Under the lift of a board loader, a cross member joins the two side members of the base and supports the lift's foot plate. The side members are 80 mm high, with their inner faces 417 mm apart. The plate is 410 mm across, so it doesn't reach them: it rests on this member and the base's end member, with its underside level with the side members' tops. Lengthwise, count from the inner face of the base's end member, which this piece may touch; 55 mm from it a moving plate dips below the top. The foot plate has M6 holes 27 mm from that face and 186 mm either side of the middle. Two rubber buffers stand on it at 15 mm, 62 mm either side. If the lift stalls on them with a full rack, they press down with 3.7 kN together. The shop needs 200 a year, for dry indoor use.

Buffer load decides here. Taken as hinged at its ends, the member sees 1,850 N x 146.5 mm = 271 N m. Box tube of 40 x 80 mm in S235 with a 3 mm wall has a modulus of about 13.5 cm³, so the stress is 20 MPa, and its height matches the side members.

It is sawn to 417 mm and lies against the end member. Its 40 mm width then puts both buffers' centres above it and leaves 15 mm to the moving plate.

The foot plate's screws land 7 mm off the tube's centre line. They go into M6 rivet nuts in the top wall, since 3 mm of steel gives only three threads. The 9.1 mm holes are countersunk 0.8 mm to keep the nuts' heads flush under the plate. The lower wall stays whole.

The part in CadQuery (millimetres):

```python
"""Lift cross tube. The origin is its middle: the end member's inner face lies at x = -20, and the top at z = 40."""

import cadquery as cq

SIDES = (-1, 1)
SKIN = 1.5
RIVET_NUT, RIVET_SINK = {4: (6.1, 10.5, 5), 5: (7.1, 11.5, 6), 6: (9.1, 13, 6.5)}, 0.8  # for tube walls: hole, length and thread as set; depth of the head
DEPTH = 480
BASE_Z = 120
DECK_Z = 200
MID = DEPTH / 2
BASE_W, BASE_H = 40, DECK_Z - BASE_Z
POST, TUBE_WALL, TUBE_R = 30, 3, 4
INSIDE = MID - SKIN - POST  # from the middle to the inner faces of the posts and of the base's side tubes
LIFT_X = 55
ANCHOR_Y = 186
FOOT_ANCHOR_X = (-33, 12)


def box_tube(w, h, length):
    bore = (
        cq.Workplane("XY")
        .box(w - 2 * TUBE_WALL, length, h - 2 * TUBE_WALL)
        .edges("|Y")
        .fillet(TUBE_R - TUBE_WALL)
    )
    return cq.Workplane("XY").box(w, length, h).edges("|Y").fillet(TUBE_R).cut(bore)


def nut_seats(body, points, size):
    """Countersunk holes for rivet nuts, in the top wall of a tube."""
    hole = RIVET_NUT[size][0]
    return (
        body.faces(">Z")
        .workplane(origin=(0, 0, 0))
        .pushPoints(points)
        .cskHole(hole, hole + 2 * RIVET_SINK, 90, depth=TUBE_WALL)
    )


tube = box_tube(BASE_W, BASE_H, 2 * INSIDE)
tube = nut_seats(tube, [(LIFT_X + FOOT_ANCHOR_X[1] - 1.5 * BASE_W, s * ANCHOR_Y) for s in SIDES], 6)

result = tube
```
